- Body of a harlequin, 70 mm tall, who hops and turns on a rod. Mirrors show him from all sides. His costume is belted, with large sequins.
- Datum: the rod's axis; heights from the soles.
- The 1.4 mm rod comes from below and ends at 32 mm. A finger on his head pushes 5 N onto it.
- Legs hang loosely from a 1 mm pin, 10 mm long, at 24 mm height and 1.9 mm in front of the axis. Their eyes are 1.8 mm thick, 1.9 mm in radius, and 3 mm either side of the middle.
- Arms have flat shoulders 7.4 mm from the axis, with 1.6 mm pegs, 2 mm long, at 44.2 mm.
- The neck sits at 49.2 mm, with a peg 2.6 mm across and 2 mm long.
- Painted; 100 a year.

A hundred bodies a year do not pay for a mould, and carving each would take hours. Resin printing gives shape, joints and ornament in one step.

The body is a lofted bell that narrows to a belt and widens to the chest. As he is seen from all round, its 32 sequins are repeated front and back, and stand 0.35 mm proud at their middles to guide the brush. Each leans with the skin under it, on the skirt by about 20°: upright, the skirt's twelve would sink about flush at their lower edges and guide no brush there. The leg slots decide where the skirt's front sequins sit. At 26.6 mm, the upper pair would lose about a third to them, so it sits at 27.8 mm, between slots and belt. The pair at 22.6 mm would be nicked at 32° round from the front, so it sits at 36°. The back matches.

The hips decide the inside. The rod's hole is 1.5 mm and stops at 32 mm, so a 5 N push bears on its blind end with 3 MPa. The leg pin passes in front of it, with 0.6 mm of resin between the two holes. Two slots of 2.3 mm leave the legs loose, and a web of 3.7 mm stays between them for the rod. They are open to the front and below, and clear the eyes by 0.6 mm above.

Shoulders are cut flat at 7.4 mm. All peg sockets have 0.1 mm of room for glue.

The part in CadQuery (millimetres):

```python
"""Tunic."""

from math import cos, dist, pi, radians, sin
import cadquery as cq

ROD_D = 1.4
ROD_TOP = 38
HARLEQUIN_REST = 6
PEG, NECK_PEG, PEG_L, PEG_PLAY = 1.6, 2.6, 2, 0.1
HIP_X = 3
HIP_PIN = 1
TENON = 1.8
EYE_R = 1.9
TUNIC = [(20.3, 9.9, 6.8, 0), (23, 8.9, 6.1, 0), (27, 7, 4.9, 0), (29.5, 5.6, 4, 0), (32, 5.7, 4, 0), (37, 7, 4.5, -0.2), (41.5, 8.1, 4.7, -0.3), (45.5, 8.2, 4.1, 0), (47.8, 6.4, 3.3, 0), (49.2, 2.8, 2.6, 0)]
HARLEQUIN_SHOULDER, HARLEQUIN_HIP, BELT = (7.4, 44.2), (-1.9, 24), (29.2, 2, 6, 4.4)


def smooth(rows, count):
    """Rows at even steps, on curves through the given ones that never overshoot."""
    gaps = [dist(a[:4], b[:4]) for a, b in zip(rows, rows[1:])]
    rates = [[(v - u) / h for u, v in zip(a, b)] for a, b, h in zip(rows, rows[1:], gaps)]
    slopes = [rates[0], *([2 * p * q / (p + q) if p * q > 0 else 0 for p, q in zip(a, b)] for a, b in zip(rates, rates[1:])), rates[-1]]
    out = []
    for i in range(count):
        s, k = i * sum(gaps) / (count - 1), 0
        while k < len(gaps) - 1 and s > gaps[k]:
            s, k = s - gaps[k], k + 1
        t, h = s / gaps[k], gaps[k]
        out.append([(1 + 2 * t) * (1 - t) ** 2 * a + t * (1 - t) ** 2 * h * p + t * t * (3 - 2 * t) * b + t * t * (t - 1) * h * q for a, b, p, q in zip(rows[k], rows[k + 1], slopes[k], slopes[k + 1])])
    return out


def oval(z, wide, deep, y):
    count = 12
    turns = [2 * pi * k / count for k in range(count)]
    points = [cq.Vector(wide * sin(t), y + deep * cos(t), z) for t in turns]
    return cq.Wire.assembleEdges([cq.Edge.makeSpline(points, periodic=True, parameters=list(range(count + 1)))])


def trunk(rows, count=16):
    """An upright body through oval rows."""
    return cq.Solid.makeLoft([oval(*row) for row in smooth(rows, count)])


def on_trunk(rows, angle, z):
    """The plane on a body's skin at height z, so many degrees round from its front; it leans with the skin from 1 mm below to 1 mm above."""
    s, c = sin(radians(angle)), cos(radians(angle))
    near = [min(smooth(rows, 200), key=lambda row: abs(row[0] - h)) for h in (z - 1, z, z + 1)]
    low, middle, high = (cq.Vector(wide * s, y - deep * c, h) for h, wide, deep, y in near)
    _, wide, deep, _ = near[1]
    along = cq.Vector(wide * c, deep * s, 0)
    return cq.Plane(origin=middle, xDir=along, normal=along.cross(high - low))


def torso(rows, shoulder, bore, sequins, sequin_r):
    """A body with a flat and a socket for each arm, a socket for the neck, and its sequins."""
    body = cq.Workplane(obj=trunk(rows, 20))
    for spot in sequins:
        body = body.union(cq.Workplane(on_trunk(rows, *spot)).workplane(offset=0.35).circle(sequin_r).extrude(-1.4))
    x, z = shoulder
    flats = cq.Workplane("XY", origin=(0, 0, z)).pushPoints([(-x - 2, 0), (x + 2, 0)]).box(4, 12, 16)
    arms = cq.Workplane("YZ", origin=(0, 0, z)).circle(bore / 2).extrude(20, both=True)
    neck = cq.Workplane("XY", origin=(0, 0, rows[-1][0])).circle((NECK_PEG + PEG_PLAY) / 2).extrude(-PEG_L - 0.2)
    return body.cut(flats).cut(arms).cut(neck)


def hip_joint(hip, foot, rod_top):
    """What is cut from a figure's hips: two slots, the pin's hole and the rod's."""
    y, z = hip
    slots = (
        cq.Workplane("XY", origin=(0, y - 5.5, foot - 1))
        .pushPoints([(-HIP_X, 0), (HIP_X, 0)])
        .box(TENON + 0.5, 10, z + EYE_R + 0.6 - foot + 1, centered=(True, False, False))
    )
    pin = cq.Workplane("YZ", origin=(-15, y, z)).circle((HIP_PIN + PEG_PLAY) / 2).extrude(30)
    rod = cq.Workplane("XY", origin=(0, 0, foot - 1)).circle((ROD_D + PEG_PLAY) / 2).extrude(rod_top - foot + 1)
    return [slots, pin, rod]


spots = [(30, 45), (14, 41.6), (42, 40.4), (50, 36), (22, 34), (20, 27.8), (55, 26), (36, 22.6)]  # the last three, on the skirt, clear the leg slots
body = torso(TUNIC, HARLEQUIN_SHOULDER, PEG + PEG_PLAY, [(face + s * angle, z) for face in (0, 180) for s in (-1, 1) for angle, z in spots], 1.1)
body = body.union(cq.Workplane("XY", origin=(0, 0, BELT[0])).ellipse(*BELT[2:]).extrude(BELT[1]))
for tool in hip_joint(HARLEQUIN_HIP, TUNIC[0][0], ROD_TOP - HARLEQUIN_REST):
    body = body.cut(tool)

result = body
```
